The outside of our puzzle cube needs its artwork. Each of twelve blocks shows one right-angled triangle, with two 60 mm sides on the cube's edges and an 84.9 mm side on an open seam. Measure everything from these sides.

Black tapes, 0.08 mm thick, wrap the two short sides and reach 15 mm inward. They stop 3.5 mm short of each end of these sides, where the block's surface lies bare, level with their underside. Further in, their ends are mitred, 0.7 mm from the seam and 1.4 mm from each other. The block's tips are blunted: about 1.5 mm is missing at the right angle and 2.7 mm at each end of the seam. Between the tapes the block's black ABS surface is raised level with the tapes, up to 0.7 mm from the seam. The cube's nominal face lies 0.1 mm above that common surface.

Thumbs pry at the seam, and in some figures two of these faces close flat on each other. The artwork has to survive both without lifting, and should help to hold the tapes down. Quantity: 3.6 million a year.

A printed PET film with acrylic adhesive, 0.1 mm thick in all, fills the height up to the cube's face. It is flat, so it is cut on a steel-rule die in register with the print.

The outline follows the block's triangle but stays inside it, because an edge that reaches the rim would be caught by fingers and lift. It stops 1.0 mm from the short sides, which keeps it on the flat of the tapes and clear of their fold. At the right-angled corner it runs 2.5 mm past the ends of both tapes and stops only 0.2 mm inside the blunted tip. There it must be pressed down 0.08 mm onto the bare ABS, or the corner is left unstuck. A steel-rule die alone can err by about 0.25 mm, so as drawn this corner can reach the rim. Its radius must grow to 3 mm, which leaves 1.1 mm to the tip. At the seam it stops at 0.7 mm, where the raised surface ends. Over its rounded corners, the long side then measures about 78 mm.

The film covers nearly the full 15 mm of both tapes and bonds to the surface between them, so it holds their inner ends down. All three corners are drawn with a 0.8 mm radius, since a sharp corner is the first place to peel. The black left bare forms a thin outline round each print.

The model, in OpenSCAD:

```openscad
// Face film.

$fn = 96;

EDGE = 60;
SLANT = EDGE / sqrt(2);  // half a seam; also from the seam to the right-angled corner
FILM = 0.1;
EDGE_MARGIN = 1.0;  // dark rim beside a cube's edge
SEAM_MARGIN = 0.7;  // dark rim beside a seam
FILM_CORNER_R = 0.8;

// Corners [x, y] of an isosceles triangle on the x axis, with its sides drawn in.
function triangle(half_base, height, from_base, from_sides) =
    let (
        tip = height - from_sides * norm([half_base, height]) / half_base,
        x = (tip - from_base) * half_base / height
    )
    [[-x, from_base], [x, from_base], [0, tip]];

FACE_FILM = triangle(SLANT, SLANT, SEAM_MARGIN, EDGE_MARGIN);

module sticker() {
    linear_extrude(FILM)
        offset(r = FILM_CORNER_R)
            offset(delta = -FILM_CORNER_R)
                polygon(FACE_FILM);
}

sticker();
```
